Under a tracked robot this arm swings on a fixed 12 mm pin and carries a bogie on another, 78 mm away, both in flanged bushes (18 mm outside, flange 3 mm thick), and arm and flanges must fit between cheeks 27 mm apart. With the fixed pin as centre and the arm's line as zero, a spring strut presses with up to 1,300 N on a pin 50 mm out at 151 degrees, in a plane 30.5 mm beside the arm's middle, and a fixed 14 mm post, 32 mm out at 36 degrees in mid-swing, must end the swing at 12 degrees each way. The arm must also limit the bogie's rocking to about 43 degrees in all, by meeting its two 38 mm hubs, 43 mm from the bogie's pin and, with the bogie level in mid-swing, at 20 and -102 degrees round it (30 and -92 on the front arms); it works in mud, and 160 are needed a year.

All the functions lie in one plane, so a flat outline does the work. I cut it by laser from 20 mm aluminium plate; with two 3 mm flanges it fills 26 of the 27 mm. Only the bush seats (18 mm) and the strut pin's seat (10 mm) are then drilled and reamed.

The crank to the strut decides the strength. It is 19 mm wide and leaves the pivot's boss 35 mm from the load: 1,300 × 35 = 45 N m, or 38 MPa. The strut's offset adds 40 N m of twist, or 26 MPa. Together that makes about 59 MPa, a quarter of yield.

A curved slot, 15 mm wide, takes the fixed post, and its ends stop the arm at 12 degrees. A toe beside the bogie's pin meets one of the hubs. The bosses are 30 mm across, which leaves 6 mm round each bush, and the inner corners are rounded to 7 mm.

The model, in build123d:

```python
"""Bogie arm."""

import math
from build123d import *

def polar(radius, angle, centre=(0, 0)):
    return centre[0] + radius * math.cos(math.radians(angle)), centre[1] + radius * math.sin(math.radians(angle))


def heading(a, b):
    return math.degrees(math.atan2(b[1] - a[1], b[0] - a[0]))


def corner(a, b, opposite):
    """The angle between the sides a and b of a triangle."""
    return math.degrees(math.acos((a * a + b * b - opposite * opposite) / (2 * a * b)))


ARM_PIVOTS = [(364, 139), (482, 131)]
PIN_D = 12
SPACER_D = 14
BUSH = (PIN_D, 18, 12, 24, 3)  # bore, outside, length, flange, flange thickness
SWING = 12
ARM = 78
ARM_T = 20
ARM_R = 15
CRANK = 50
CRANK_R = 9.5
BOGIE_Z = 72
ARM_DROOPS = [math.degrees(math.asin((z - BOGIE_Z) / ARM)) for x, z in ARM_PIVOTS]
ARM_STOP, TOE, TOE_R = (32, 36), (36, 74), 7  # radius and angle from the arm's line
STRUT = 133
REAR_ANCHOR = (339, 180)
CRANK_ANGLE = heading(ARM_PIVOTS[1], REAR_ANCHOR) - corner(CRANK, math.dist(ARM_PIVOTS[1], REAR_ANCHOR), STRUT) + ARM_DROOPS[1]
DOWN = (0, 0, -1)


def half_section(*corners):
    """Half the section of a round piece about Z, from corners (diameter, z) or (diameter, z, chamfer)."""
    spots, points = [Vector(c[0] / 2, c[1]) for c in corners], []
    for k, (spot, given) in enumerate(zip(spots, corners)):
        beside = (spots[k - 1], spots[(k + 1) % len(spots)])
        points += [spot + (other - spot).normalized() * given[2] for other in beside] if len(given) > 2 else [spot]
    return outline([(p.X, p.Y) for p in points], Plane.XZ)


def outline(points, plane=Plane.XY):
    """A polygon; a corner (x, y, radius) is rounded."""
    flat = [p[:2] for p in points]
    clockwise = sum(a[0] * b[1] - a[1] * b[0] for a, b in zip(flat, flat[1:] + flat[:1])) < 0
    with BuildSketch(plane) as sketch:
        Polygon(*(flat[::-1] if clockwise else flat), align=None)
        for x, y, radius in (p for p in points if len(p) > 2):
            fillet(sketch.vertices().sort_by_distance((x, y, 0))[0], radius)
    return sketch.sketch


def wrapped(*circles):
    """What a taut band encloses round circles (centre, radius), listed anticlockwise."""
    pairs = list(zip(circles, circles[1:] + circles[:1]))
    normals = [heading(a, b) - math.degrees(math.acos((ra - rb) / math.dist(a, b))) for (a, ra), (b, rb) in pairs]
    with BuildSketch() as sketch:
        with BuildLine():
            for k, ((a, ra), (b, rb)) in enumerate(pairs):
                middle = normals[k - 1] + (normals[k] - normals[k - 1]) % 360 / 2
                ThreePointArc(polar(ra, normals[k - 1], a), polar(ra, middle, a), polar(ra, normals[k], a))
                Line(polar(ra, normals[k], a), polar(rb, normals[k], b))
        make_face()
    return sketch.sketch


def stop_slot(radius, angle, swing=SWING, pin=SPACER_D, play=0.5):
    """The curved slot whose ends meet a pin after so much swing each way."""
    half = swing - math.degrees(play / radius)
    with BuildSketch() as sketch:
        SlotArc(Edge.make_three_point_arc(*(polar(radius, angle + k * half) for k in (-1, 0, 1))), pin + 2 * play)
    return sketch.sketch


def reamed(at, along, d, depth):
    return {"at": at, "along": along, "d": d - 0.3, "depth": depth, "ream": d}


def drill(holes):
    """Cuts the holes in the piece that is being built."""
    for hole in holes:
        d, start, depth = hole["d"], -0.02, hole["depth"]
        entry = [(d, start)]
        if "ream" in hole:
            entry = [(hole["ream"], start), (hole["ream"], depth - 0.5), (d, depth - 0.5)]
        if "tap" in hole:
            entry = [(hole["tap"], start), (hole["tap"], hole["tap_depth"]), (d, hole["tap_depth"])]
        if "countersink" in hole:
            entry = [(hole["countersink"] - 2 * start, start), (d, (hole["countersink"] - d) / 2)]
        plane = Plane(hole["at"], z_dir=hole["along"])
        section = half_section((0, start), *entry, (d, depth), (0, depth + 0.3 * d))
        revolve(section.moved(plane.location), Axis(hole["at"], hole["along"]), mode=Mode.SUBTRACT)


CRANK_SEAT = 10


def arm_outline():
    foot = (ARM, 0)
    with BuildSketch() as arm:
        add(wrapped(((0, 0), ARM_R), (foot, ARM_R), (polar(ARM_STOP[0], ARM_STOP[1] + SWING), 13)))
        add(wrapped(((0, 0), CRANK_R), (polar(CRANK, CRANK_ANGLE), CRANK_R)))
        add(wrapped((foot, TOE_R + 2), (polar(*TOE, foot), TOE_R)))
        nooks = [polar(ARM_R, CRANK_ANGLE + 40), polar(2 * ARM_R - 6, 100), polar(ARM_R + 3, 100, foot), polar(ARM_R, 35, foot)]
        fillet([arm.vertices().sort_by_distance((*p, 0))[0] for p in nooks], 7)
    return arm.sketch


ARM_HOLES = [*(reamed((x, 0, ARM_T / 2), DOWN, BUSH[1], ARM_T + 1) for x in (0, ARM)), reamed((*polar(CRANK, CRANK_ANGLE), ARM_T / 2), DOWN, CRANK_SEAT, ARM_T + 1)]

with BuildPart() as arm:
    extrude(arm_outline(), ARM_T / 2, both=True)
    extrude(stop_slot(*ARM_STOP), ARM_T / 2, both=True, mode=Mode.SUBTRACT)
    drill(ARM_HOLES)

result = arm.part
```
